- A coloured trim on the front of a lab robot's bridge. It carries the line of the status lamp's lens downward and ends below it.
- It lies on the flat front of an ABS nose. Measured from the lens's lower edge, the flat runs 105 mm down and is 58 mm wide.
- The lens is 48 mm wide. Its face is crowned, 1 mm high at the sides and 3 mm in the middle. The trim must meet it without a step.
- The nose has no openings under the trim, and its front stays free of screws.
- No load but wiping with 70% ethanol. The outline of its lower end should have no corners that hold dirt.
- Room at 15 to 30 °C.
- 300 a year.

The lens sets this trim's section: 48 mm wide, 1 mm high at the sides and 3 mm in the middle. I keep that section for 58.8 mm and leave a 0.2 mm gap at the lens, so that the two do not press on each other.

Below, the trim ends in a half circle of 24 mm radius. The crown falls evenly to a 1 mm edge all round it, so a cloth can follow it round. The whole trim is 82.8 mm long and stays on the flat of the nose.

The domed end rules out a sawn profile, so it is injection moulded. At 3 mm it is thin enough to be solid. The sides are only 1 mm high and leave the mould without draft.

It is ABS like the nose, so both grow alike with temperature. The flat back is glued on, which keeps screws off the front. Ethanol on the glued edge is to be tested.

The part in FreeCAD (millimetres):

```python
"""Inlay.

The origin is the centre of the end's half circle, on the glued back.
y points up to the lens, whose lower edge is at y = 59; z points out of the nose.
INLAY_Z and LENS_Z are the heights of the trim's lower end and the lens's lower edge on the robot.
"""

import FreeCAD as App
import Part
from FreeCAD import Vector

BACK = Vector(0, 1, 0)
INLAY_HALF = 24
INLAY_Z = 365
INLAY_H = 3
LENS_Z = 448


def segment(half, height):
    """The trim's crowned section, the same as the lens's."""
    crown = Part.Arc(Vector(-half, 0, 1), Vector(0, 0, height), Vector(half, 0, 1))
    sides = Part.makePolygon([
        Vector(half, 0, 1),
        Vector(half, 0, 0),
        Vector(-half, 0, 0),
        Vector(-half, 0, 1),
    ])
    return Part.Face(Part.Wire([crown.toShape()] + sides.Edges))


half = INLAY_HALF
height = INLAY_H
length = LENS_Z - INLAY_Z - INLAY_HALF - 0.2
rounded = True

section = segment(half, height)
solid = section.extrude(BACK * length)
if rounded:
    right = Part.makeBox(half + 1, 2, height + 2, Vector(0, -1, -1))
    half_section = section.common(right).Faces[0]
    end = half_section.revolve(Vector(0, 0, 0), Vector(0, 0, -1), 180)
    solid = solid.fuse(end).removeSplitter()

result = solid
Part.show(result)
```
